We need the floor of an inverter cabinet, 1,000 a year, for dry workshops. Count x from the middle, y from the cover's front edge, z from the floor's underside.

Front and rear panels (outer faces y 11 and 430) stand on it. Their side flanges reach 17 mm inward, and M5 screws enter the panels from below at x ±35, y 25.5 and 415.5. The cover's inner sides are at x ±99. Its M5 screws come in at y 45, 220 and 395, z 8.5, and nobody can reach behind them. Feet screw on from below, M5, at x ±70, y 38 and 398.

It also carries a cold plate (M5, x -22 and 18, y 118 and 215), two capacitors (M8 studs, x 0, y 277 and 343), a sensor (M4, x -20, y 42 and 78) and a tie mount (hole 4.8, x 80, y 105). The cabinet weighs 160 N and is lifted by its cover.

The cover lifts the cabinet, so the floor needs sides that the cover can be screwed to. I take 1.2 mm DC01, laser-cut and bent without a tool of its own, then powder coated.

Two skirts stand up 17 mm. Their outer faces lie at x ±98.7, which leaves 0.3 mm to the cover for paint and the scatter of the bends. They run from y 28.5 to 412.5 and so end 0.5 mm short of the panels' flanges, while the floor itself runs on under both panels.

Nobody can hold a nut behind the cover's screws, so the skirts have six 6.4 mm holes for M5 clinch nuts, and the floor has four more for the feet. At z 8.5 a nut 8.7 mm across reaches down to 4.15, clear of the bend, which ends at 2.4. If these six screws alone lifted the cabinet, each would take 27 N. The other holes are plain.

The model, in FreeCAD:

```python
"""Cabinet base."""

import FreeCAD as App
import Part
from FreeCAD import Vector

COVER_T = 1
FLANGE = 17
SCREW_IN = 8.5
CORNER_GAP = 0.5
COVER_PLAY = 0.3
FLOOR_SCREW_IN = 14.5
FLOOR_SCREW_X = 35
CLEAR = {3: 3.4, 4: 4.5, 5: 5.5, 6: 6.6, 8: 9}
CLINCH_HOLE = {4: 5.4, 5: 6.4}
MOUNT_HOLE = 4.8
CAB_W = 200
CAB_D = 430
CAB_T = 1.2
CAB_RECESS = 11
CAB_SKIRT_Y = (45, 220, 395)
CAB_FEET = [(x, y) for y in (38, 398) for x in (-70, 70)]
FLOOR_MOUNTS = {"floor": (80, 105, 0)}
SPACERS = [(x, y) for y in (118, 215) for x in (-22, 18)]
LINK_CAP_Y = (277, 343)
SENSOR_AT = (-20, 60)
SENSOR_SCREWS = 36


def pair(spot, apart):
    return [(spot[0] + way * apart / 2, spot[1]) for way in (-1, 1)]


def column(spot, apart):
    return [(spot[0], spot[1] + way * apart / 2) for way in (-1, 1)]


def rod(d, z0, z1, at):
    """Round bosses, or holes, from z0 to z1 at each place."""
    return [Part.makeCylinder(d / 2, z1 - z0, Vector(x, y, z0)) for x, y in at]


def trough(half, z, r, start, end):
    """A block from z up to the flanges' top, with its two long bottom edges rounded."""
    box = Part.makeBox(2 * half, end - start, FLANGE - z, Vector(-half, start, z))
    edges = [e for e in box.Edges
             if abs(e.CenterOfMass.z - z) < 1e-4 and abs(abs(e.CenterOfMass.x) - half) < 1e-4]
    return box.makeFillet(r, edges)


CAB_SKIRT_SPOTS = [(y, SCREW_IN) for y in CAB_SKIRT_Y]
CAB_FRONT_FLOOR, CAB_REAR_FLOOR = (pair((0, y), 2 * FLOOR_SCREW_X) for y in (CAB_RECESS + FLOOR_SCREW_IN, CAB_D - FLOOR_SCREW_IN))
CAB_INSIDE = CAB_W / 2 - COVER_T - COVER_PLAY - CAB_T

# Floor and side skirts, with bends of inside radius CAB_T
start, end = CAB_RECESS + FLANGE + CORNER_GAP, CAB_D - FLANGE - CORNER_GAP
outside = CAB_INSIDE + CAB_T
base = trough(outside, 0, 2 * CAB_T, start, end).cut(trough(CAB_INSIDE, CAB_T, CAB_T, start, end))

# The floor runs on to the front and the rear between the corners
half = CAB_INSIDE - CAB_T - CORNER_GAP
floor = Part.makeBox(2 * half, CAB_D - CAB_RECESS, CAB_T, Vector(-half, CAB_RECESS, 0))
base = base.fuse(floor).removeSplitter()

holes = rod(CLEAR[5], 0, CAB_T, CAB_FRONT_FLOOR + CAB_REAR_FLOOR + SPACERS)
holes += rod(CLEAR[8], 0, CAB_T, [(0, y) for y in LINK_CAP_Y])
holes += rod(CLEAR[4], 0, CAB_T, column(SENSOR_AT, SENSOR_SCREWS))
holes += rod(MOUNT_HOLE, 0, CAB_T, [(x, y) for x, y, turn in FLOOR_MOUNTS.values()])

# Clinch nuts: feet in the floor, cover screws through both skirts
holes += rod(CLINCH_HOLE[5], 0, CAB_T, CAB_FEET)
holes += [Part.makeCylinder(CLINCH_HOLE[5] / 2, 2 * outside, Vector(-outside, y, z), Vector(1, 0, 0))
          for y, z in CAB_SKIRT_SPOTS]

result = base.cut(holes).removeSplitter()
Part.show(result)
```
